This hollow link of a robot arm holds one joint's drive and joins it at right angles to the next link. Measure from its output face, along the drive's axis. A 112 mm seal sits from 2 to 10 mm deep. A 110 mm roller bearing and motor flange follow, stopping at 50 mm on twelve M4 screws on a 102 mm circle. Beyond that an O-ring seals in a 93 mm bore, and the motor behind is 92 mm across.

At 66 mm height, square to the axis, a 100 mm spigot up to 13 mm long stops 66 mm out, held by twelve M4 radial screws and clocked by a 3 mm pin at 46.5 mm radius, on the side toward the output face. A band in two halves, 112 mm inside and 116 mm outside, hides these screws; each half is held by one M2.5 screw in the socket's wall. A cap with a 112.8 mm lip closes the rear on a plane tilted 17°, highest on the spigot's side, crossing the axis at 114 mm. Leads run from the rear into the spigot. Torque and bending peak at 200 Nm; we need 1,200 a year, proof against splashes.

Drive, branch and lead way meet inside one piece, so the hollow turns a corner. A sand core forms that in A356 without the cost of die-casting tools, which 1,200 a year would hardly repay.

The drum swells to about Ø124 and flows into the branch. Where the branch's hollow would break into the bearing's bore, a 4 mm wall is left standing, so the bearing is held all round. Behind it an 11 mm ledge takes the twelve M4 threads; at 200 Nm each screw carries 327 N. The motor room is Ø111, which leaves 9.5 mm beside the motor for leads on their way to the 84 mm throat.

Output face and bearing bore are turned in one holding, so the joint runs square. The other seats are milled from that bore. The rim beside the seal is about 2 mm thick, which the seal's light press allows. The thinnest place is the socket's edge beside each radial screw's countersink: 1.1 mm at the surface, but thicker inward, where the head bears.

The part in CadQuery (millimetres):

```python
"""Arm housing."""

import math
import cadquery as cq

DRAW = 0.1  # a collar's countersinks lie so much lower than their threads, and draw the spigot onto the floor
LEAD = 0.5  # lead-in chamfer
GAP = 0.6  # between faces that turn past each other
CLEAR = {4: 4.5}
COUNTERSINK = 2.24  # ISO 10642: head to thread
SUNK = 0.3  # a head lies so far under its face
DOWEL_D = 3
DOWEL_L = 10
PIN_SEAT = DOWEL_L / 2


def polar(r, angle):
    return r * math.cos(math.radians(angle)), r * math.sin(math.radians(angle))


class Large:
    """Base, shoulder and elbow."""
    rim_r, band_w, socket_d, throat_d, clock_r = 58, 13, 100, 84, 46.5
    radial_n, radial_m = 12, 4
    flange_t, seal_d, seal_w = 10, 112, 8
    gear_d, spline_t, race_t, brim_t = 110, 10, 22, 3
    gear_n, gear_m, gear_pcd = 12, 4, 102
    motor_d, ledge_t, room_d, mouth_d = 92, 11, 111, 113


SEAL_Z = 2
MOTOR_FLANGE_T = 5
m = Large
radial_z = m.band_w / 2  # above the socket's floor
ledge_z = m.flange_t + m.spline_t + m.race_t + m.brim_t + MOTOR_FLANGE_T
ledge_d = m.motor_d + 1

SLANT = 17
MOUTH_DEPTH = 23
cap_rim_r = 60
belly_r = 62
branch_z = 66
branch_x = 66
seam_z = 114  # where the slanted seam crosses the axis
BAND_T = 2
BAND_M = 2.5
GEAR_WALL = 4


def radial(r, z, angle):
    """A plane on a cylinder, its normal pointing outward."""
    x, y = polar(r, angle)
    return cq.Plane(origin=(x, y, z), xDir=(0, 0, -1), normal=(*polar(1, angle), 0))


def chamfered(profile):
    """Corners (r, z) of a half section; a third number breaks that corner."""
    points = []
    for before, corner, after in zip(profile[-1:] + profile[:-1], profile, profile[1:] + profile[:1]):
        if len(corner) == 2:
            points.append(corner)
            continue
        for other in (before, after):
            share = corner[2] / math.dist(corner[:2], other[:2])
            points.append(tuple(c + (o - c) * share for c, o in zip(corner[:2], other)))
    return points


def revolved(profile):
    return cq.Workplane("XZ").polyline(chamfered(profile)).close().revolve(360, (0, 0, 0), (0, 1, 0))


def collar():
    """The socket that takes a spigot, standing on z = 0: radial screws all round, and two threads for the band that hides them"""
    r, top = m.rim_r - BAND_T, m.band_w - GAP
    socket = revolved([(m.socket_d / 2, 0), (r, 0), (r, top), (m.socket_d / 2, top, LEAD)])
    for k in range(m.radial_n):
        place = cq.Workplane(radial(r + 1, radial_z - DRAW, (k + 0.5) * 360 / m.radial_n))
        socket = socket.copyWorkplane(place).cskHole(
            CLEAR[m.radial_m], COUNTERSINK * m.radial_m + 2 * (SUNK + DRAW + 1), 90, 10)
    for angle in (90, 270):
        socket = socket.copyWorkplane(cq.Workplane(radial(r, radial_z, angle))).hole(BAND_M, 10)
    return socket


def drum_section(z):
    """Half a circle at the back; toward the branch half an ellipse, drawn out so far that the drum flows into the branch's round end."""
    along = z - branch_z
    end_r, span = (m.rim_r, branch_z) if along < 0 else (cap_rim_r, seam_z - branch_z)
    r = belly_r - (belly_r - end_r) * ((along / span) ** 2 if along < 0 else math.sin(math.pi / 2 * min(along / span, 1)) ** 2)
    reach = branch_x * r / math.sqrt(r ** 2 - m.rim_r ** 2 + along ** 2)
    blend = 6
    reach = max(reach, r) + max(0, blend - abs(reach - r)) ** 2 / (4 * blend)
    return cq.Wire.assembleEdges([
        cq.Edge.makeEllipse(x_radius, r, cq.Vector(0, 0, z), angle1=start, angle2=start + 90)
        for x_radius, start in ((reach, -90), (reach, 0), (r, 90), (r, 180))
    ])


def housing_skin():
    """The outside of a housing, cut off at its output face, its branch and its seam."""
    first, last, steps = -5, seam_z + 26, 36
    drum = cq.Solid.makeLoft([drum_section(first + (last - first) * k / steps) for k in range(steps + 1)])
    back, slope = -100, math.tan(math.radians(SLANT))
    bounds = (
        cq.Workplane("XZ")
        .polyline([(back, 0), (branch_x, 0), (branch_x, seam_z + branch_x * slope), (back, seam_z + back * slope)])
        .close()
        .extrude(100, both=True)
    )
    return cq.Workplane(obj=drum).intersect(bounds)


def housing_room():
    """The hollow of a housing: gear bore, ledge, motor room and the way into the branch. A wall keeps the gear bore whole all round"""
    shoulder, back = SEAL_Z + m.seal_w, ledge_z + m.ledge_t
    room, mouth, mouth_z = m.room_d / 2, m.mouth_d / 2, seam_z - MOUTH_DEPTH
    gear_wall = cq.Workplane("XY").circle(m.gear_d / 2 + GEAR_WALL).extrude(back)
    way = (
        cq.Workplane("YZ", origin=(0, 0, branch_z))
        .circle(m.throat_d / 2)
        .extrude(branch_x + 40)
        .cut(gear_wall)
    )
    # Seat and shoulder of the output seal, gear bore, and the ledge's bore, in which the motor's O-ring seals
    bores = [(m.seal_d / 2 + 0.3, 0), (m.seal_d / 2, 0.8), (m.seal_d / 2, shoulder), (m.gear_d / 2, shoulder, 0.3), (m.gear_d / 2, ledge_z),
             (ledge_d / 2 + LEAD, ledge_z), (ledge_d / 2, ledge_z + 1.5), (ledge_d / 2, back)]
    return way.union(revolved([(0, 0), *bores, (room, back, 1), (room, mouth_z), (mouth, mouth_z), (mouth, seam_z + 45), (0, seam_z + 45)]))


# The floor of the housing's socket, z pointing out of it.
branch = radial(branch_x, branch_z, 0)

gear_screws = (
    cq.Workplane("XY", origin=(0, 0, ledge_z))
    .polarArray(m.gear_pcd / 2, 180 / m.gear_n, 360, m.gear_n)
    .circle(m.gear_m / 2)
    .extrude(m.ledge_t + 1)
)

housing = (
    housing_skin()
    .cut(housing_room())
    .cut(gear_screws)
    .union(cq.Workplane(obj=collar().val().moved(branch.location)))
)

# The dowel in a collar's floor, which lets the spigot in at one angle only
housing = housing.copyWorkplane(cq.Workplane(branch)).pushPoints([(m.clock_r, 0)]).hole(DOWEL_D, PIN_SEAT)

result = housing
```
